A drone's battery slides into a slot from behind and has no latch or strap; your pad has to hold it there.

Datum: the slot's floor. The part of it you can stick to is 17 mm wide and 19.6 mm long. The slot's smooth plastic rails are 19.4 mm above it. The pack is 15.9 mm high, 19.6 mm wide and 67 mm long, with rounded edges and a smooth sleeve, and weighs 41 g. It meets a stop at the front.

The pack must resist a rearward pull of 6 N, 15 times its weight. Some packs are 1 mm thinner; they must still bear 2 N. A pilot pushes the pack home with one hand, many hundreds of times, and it mustn't tear or roll up the pad. 20,000 a year.

The pack leaves 19.4 - 15.9 = 3.5 mm under it. I make the pad 5.5 mm thick, so the pack squeezes it by 2 mm. In foam that gives about 18 N. With friction of 0.3 at pad and rails, it holds 2 x 0.3 x 18 = 11 N. A pack 1 mm thinner still squeezes it by 1 mm, for about 7 N and a hold of 4 N. Both forces depend on the foam and are to be tested. A firm rubber would lose its grip with that 1 mm, or else be too stiff to push past.

The pad covers the whole floor, 17 x 19.6 mm, which gives the adhesive all the area there is. Over the last 6 mm at the rear the top slopes down to 3.5 mm, level with the pack's underside. The pack then rides up the slope and doesn't butt against an edge, and the slope's upper end is rounded. The shape is open from above, so it is pressed in a plain cavity over a flat plate.

CAD program (OpenSCAD, mm):

```openscad
// Battery pad. The pack rides up the ramp at its rear.

$fn = 96;

SPINE_W = 17;
// it grips the pack with 18 N, and one that is 1 thinner with 7 N
PAD_T = 5.5;
PAD_SQUEEZE = 2;
PAD_L = 19.6;
PAD_RAMP = 6;
RAMP_R = 4;  // rounds the top of the ramp

end = PAD_L / 2;
ramp_angle = atan(PAD_SQUEEZE / PAD_RAMP);

// Side profile: x runs along the pad, y is its height.
module outline() {
    steps = ceil($fn * ramp_angle / 360);
    centre = [end - PAD_RAMP - RAMP_R * tan(ramp_angle / 2), PAD_T - RAMP_R];
    polygon(concat(
        [[-end, 0], [end, 0], [end, PAD_T - PAD_SQUEEZE]],
        [for (i = [0 : steps])
            let (a = ramp_angle * (1 - i / steps))
            centre + RAMP_R * [sin(a), cos(a)]],
        [[-end, PAD_T]]
    ));
}

module pad() {
    rotate([90, 0, 90])
        linear_extrude(height = SPINE_W, center = true)
            outline();
}

pad();
```
